House a drone's zoom camera and hang it from a tilt motor. Origin: where lens axis and tilt axis cross. Sides are seen from the front.

- **Camera block:** 50 mm wide, 60 mm high, from 43 mm ahead to 55 mm behind, 280 g. M2 threads, 6 mm deep, in its underside at 12 mm either side, 12 mm ahead and 32 mm behind. It goes in from the front.
- **Tilt motor, right:** 47 mm round, its rim 33 mm from the lens axis. Three M2 threads evenly spaced on a 43 mm circle, one of them straight ahead, reached only from the left, through the empty case. A notch 18 mm wide and 12 mm deep opens its rim to the rear. Wires leave by its centre.
- **Left:** a 48 mm round cover closes that access, with three screws on a 43 mm circle.
- **Front:** a window frame closes the case 38 mm ahead, held by two screws from above, 16 mm either side and 6 mm behind the case's front edge.

Everything within 88 mm of the tilt axis is free, except on the right: there the motor's arm comes within 43 mm of the lens axis at that radius, and stands 67 mm from it near the motor. Rain; 3 g landings. 120 a year.

The case is a rounded shell with a well, a hatch and posts inside. Printed PA12 gives all of that in one piece and keeps the weight on the gimbal low. The wall is 1.6 mm, the body 82 mm wide and 92 mm high, and its tapered tail stays about 81 mm from the tilt axis.

On the right, a well 12 mm deep and 47.4 mm wide centres the motor. Its 2.5 mm floor takes the three screws and has an 18 mm hole for the wires. The floor's inner face is 5.5 mm from the camera block.

Opposite is a 39.2 mm hatch. The screws lie on a larger circle, so three 3.6 mm notches in its edge let the driver pass straight.

Four posts rise to the camera block's underside. Their screw heads sit deep inside, 11 mm below the block, so an M2 × 16 screw enters it by 5 mm.

Neutral-cure silicone, put on at assembly, seals the case's joints against rain. Without it, water creeps through the 0.2 mm gap round the motor and the notch in its rim, and under the left cover, which overlaps the driver's notches by only 0.7 mm. The motor at the well's mouth, the cover's edge and the joint of the window frame each get a 2 mm bead all round. The nine screws put in from outside (three in the cover, two above the window frame, four in the posts) each get a dab under the head, or water follows them in. The silicone cures for a day before the camera goes out in rain, and whoever opens a joint cuts its bead and lays a new one. The 18 mm wire hole stays open to the motor: rain that gets into the motor can still run through to the camera, so the motor has to keep rain out itself.

CAD program (CadQuery, mm):

```python
"""Camera case. Its joints and outside screws are sealed with silicone at assembly."""

import math
import cadquery as cq

CLEAR = {2: 2.4, 2.5: 2.9, 3: 3.4, 4: 4.5}
TILT_X = 66
JOINT_D = 47
JOINT_L = 46
CUP_D = 39
CUP_H = 12
RIM_PCD = 43
RIM_ANGLES = (60, 180, 300)
CAMERA_X = -13
CAMERA_N = 2.5
CAMERA_WALL = 1.6
CAMERA_ROWS = [(-38, 41, 46), (20, 41, 46), (48, 40.5, 45), (64, 37, 41), (74, 29, 32), (79, 16, 18)]
BEZEL_SCREWS = (-16, 16)
ZOOM = (50, 90, 60)
ZOOM_HOLES = [(x, y) for x in (-12, 12) for y in (-12, 32)]
CAMERA_BOSS = 52


def polar(r, angle):
    return r * math.cos(math.radians(angle)), r * math.sin(math.radians(angle))


def fair(rows, count):
    """Rows at even steps, on curves through the given rows that never overshoot them."""
    steps = [math.hypot(b[0] - a[0], max(abs(v - u) for u, v in zip(a[1:4], b[1:4]))) for a, b in zip(rows, rows[1:])]
    rates = [[(v - u) / h for u, v in zip(a, b)] for a, b, h in zip(rows, rows[1:], steps)]
    slopes = [rates[0], *([2 * p * q / (p + q) if p * q > 0 else 0 for p, q in zip(a, b)] for a, b in zip(rates, rates[1:])), rates[-1]]
    out = []
    for i in range(count):
        s, k = i * sum(steps) / (count - 1), 0
        while k < len(steps) - 1 and s > steps[k]:
            s, k = s - steps[k], k + 1
        t, h = s / steps[k], steps[k]
        out.append([(1 + 2 * t) * (1 - t) ** 2 * a + t * (1 - t) ** 2 * h * p + t * t * (3 - 2 * t) * b + t * t * (t - 1) * h * q
                    for a, b, p, q in zip(rows[k], rows[k + 1], slopes[k], slopes[k + 1])])
    return out


def curve(points, closed=False):
    return cq.Edge.makeSpline([cq.Vector(*p) for p in points], periodic=closed, parameters=list(range(len(points) + closed)))


def oval_point(w, front, rear, n, angle):
    """On a full oval, angle 0 at -y and 90 at +x; camera_section stands it upright, so that its -y points down."""
    c, s = polar(1, angle)
    length = front if c > 0 else rear
    k = (abs(s) ** n + abs(c) ** n) ** (-1 / n)
    return w * s * k, -length * c * k


def camera_section(y, w, h, inset=0):
    points = [oval_point(w - inset, h - inset, h - inset, CAMERA_N, a) for a in range(0, 360, 15)]
    return cq.Wire.assembleEdges([curve([(x, y, z) for x, z in points], True)])


def rim_holes():
    return [polar(RIM_PCD / 2, a) for a in RIM_ANGLES]


def tilt_plane(x):
    """Square to the tilt axis, as the tilt motor lies: z toward -x, x to the rear."""
    return cq.Plane(origin=(x, 0, 0), xDir=(0, 1, 0), normal=(-1, 0, 0))


WELL_X = TILT_X - JOINT_L - CAMERA_X  # the tilt motor's rim, from the lens axis
HATCH_X, DRIVER_WAY = -CAMERA_ROWS[0][1] - 1, 3.6
BEZEL_SCREW_Y, BEZEL_SCREW_Z = CAMERA_ROWS[0][0] + 6, CAMERA_ROWS[0][2] - 0.5
ZOOM_SEAT = CAMERA_ROWS[0][2] - 5

rows, h = fair(CAMERA_ROWS, 16), CAMERA_ROWS[0][2]
outside = cq.Solid.makeLoft([camera_section(*row) for row in rows])
inside = cq.Solid.makeLoft([camera_section(y - 1 - (CAMERA_WALL - 1) * (y > 0), a, b, CAMERA_WALL) for y, a, b in rows])
case = cq.Workplane(obj=outside).cut(cq.Workplane(obj=inside))

# well for the tilt motor
well = cq.Workplane(tilt_plane(WELL_X + CUP_H))
case = (
    case.union(well.circle(CAMERA_BOSS / 2).extrude(CUP_H + 2.5))
    .cut(well.circle(JOINT_D / 2 + 0.2).extrude(CUP_H))
    .cut(well.circle(9).extrude(20))
    .cut(well.pushPoints(rim_holes()).circle(CLEAR[2] / 2).extrude(20))
)

# hatch that lets a driver reach the well's screws
hatch = cq.Workplane(tilt_plane(HATCH_X))
case = (
    case.union(hatch.circle(CAMERA_BOSS / 2).extrude(-8))
    .cut(hatch.circle(CUP_D / 2 + 0.1).extrude(-9))
    # each way is a notch, open to the hatch
    .cut(
        hatch.polarArray((RIM_PCD - DRIVER_WAY) / 2, RIM_ANGLES[0], 360, len(RIM_ANGLES))
        .slot2D(2 * DRIVER_WAY, DRIVER_WAY)
        .extrude(-9)
    )
    .cut(hatch.pushPoints([(-x, y) for x, y in rim_holes()]).circle(0.85).extrude(-9))
)

# posts under the zoom block
posts = cq.Workplane("XY", origin=(0, 0, -ZOOM[2] / 2)).pushPoints(ZOOM_HOLES)
seats = cq.Workplane("XY", origin=(0, 0, -ZOOM_SEAT)).pushPoints(ZOOM_HOLES)
case = (
    case.union(posts.circle(4).extrude(-(h - ZOOM[2] / 2 - 1.2)))
    .cut(posts.circle(CLEAR[2] / 2).extrude(-20))
    .cut(seats.circle(2.3).extrude(-10))
)

bezel = cq.Workplane("XY", origin=(0, 0, BEZEL_SCREW_Z)).pushPoints([(x, BEZEL_SCREW_Y) for x in BEZEL_SCREWS])
case = case.union(bezel.circle(2.8).extrude(-1.6)).cut(bezel.circle(1.2).extrude(-6))

result = case
```
